Inside the tail cone of a small aircraft, a level tray has to hold the elevator's servo and the foot of the post that carries the fin. Yearly need: 150.

Distances run aft from the front frame's rear face, and sideways from the centreline, left positive.
- The rear frame's front face is at 154 mm. Both frames are 3 mm thick and can be slotted at the centreline.
- Fin post: 8 mm tube, upright through the tray at 32 mm.
- Servo: hangs under the tray by two M2 screws at 93 and 129 mm, both 15 mm to the right.
- Its pushrod, up to 5.6 mm across at its end, rises through the tray near 111 mm, 3 mm to the left, and swings a few millimetres fore and aft. It pulls or pushes with up to 171 N at stall: with the elevator fully up, the servo's 0.7 N·m acts on a lever of only 4.1 mm, and the rod stands at 115 mm.
- A servo lead rises into the fin at 54 mm.
- The cone leaves 60 mm of width.

Everything here lies in one plane, so a laser-cut plate of aircraft plywood does the job. It is 4 mm thick and 48 mm wide, with one 20 mm tab at each end that passes through its frame and is bonded there.

The post's hole is 8.3 mm, which leaves room for glue. The rod's window is 10 × 20 mm, long in the direction in which the rod swings. A second window, 20 × 30 mm, passes the servo lead and stops 8.85 mm short of the post's hole.

The servo's stall force sets the thickness. With the tray resting on its ends, 171 N at 115 mm bends it by 171 × 115 × 39 / 154 = 4,980 N·mm. Across the rod's window 38 mm of width remain. In 3 mm plywood, like the frames', the stress would be 4,980 / 57 mm³ = 87 MPa. That is about what birch plywood breaks at along its face grain, so such a tray could break when the servo stalls. At 4 mm the stress is 4,980 / 101 mm³ = 49 MPa. The face grain must run fore and aft, because across it the plywood breaks at less than half as much.

The fourth millimetre lies on top, so the servo and its rod stay where they are. The servo's screws are M2 × 8, long enough for its 1.5 mm lugs, the tray and a 1.6 mm nut. The frames' designer is asked for slots 4.3 mm high instead of 3.3 mm, with the extra millimetre at the top.

The part in OpenSCAD (millimetres):

```openscad
// Tail tray. x runs left from the centreline, y aft, z up from the underside; the front frame's rear face is at y = 786.

$fn = 96;

ROUGH_FIT = 0.3;
PLY = 3;  // the frames
TRAY_PLY = 4;  // bears the servo's stall force; face grain along y
TAB = 20;
TAIL_FRAME = 783;
END_FRAME = 940;
LEG_D = 8;
HORN_T = 2;
POST_Y = 818;
ELEVATOR_SERVO_Y = 905;
FIN_LEAD_Y = 840;
SERVO_LUGS = [[-26, -16], [10, -16]];  // along y, along x from the horn's face

module rounded_rectangle(width, length, radius) {
    offset(r = radius)
        square([width - 2 * radius, length - 2 * radius], center = true);
}

// A level plate between two frames, with tabs through them. windows: x, y, width, length, radius; holes: x, y, diameter.
module tray(front, back, half, front_tabs, back_tabs, windows = [], holes = []) {
    linear_extrude(TRAY_PLY)
        difference() {
            union() {
                translate([-half, front])
                    square([2 * half, back - front]);
                for (x = front_tabs)
                    translate([x, front])
                        square([TAB, 2 * PLY], center = true);
                for (x = back_tabs)
                    translate([x, back])
                        square([TAB, 2 * PLY], center = true);
            }
            for (w = windows)
                translate([w[0], w[1]])
                    rounded_rectangle(w[2], w[3], w[4]);
            for (h = holes)
                translate([h[0], h[1]])
                    circle(d = h[2]);
        }
}

lugs = [for (p = SERVO_LUGS) [HORN_T / 2 + p[1], ELEVATOR_SERVO_Y + p[0], 2.4]];
windows = [[3, ELEVATOR_SERVO_Y - 8, 10, 20, 4], [0, FIN_LEAD_Y + 6, 20, 30, 6]];

tray(TAIL_FRAME + PLY, END_FRAME, 24, [0], [0], windows, concat([[0, POST_Y, LEG_D + ROUGH_FIT]], lugs));
```
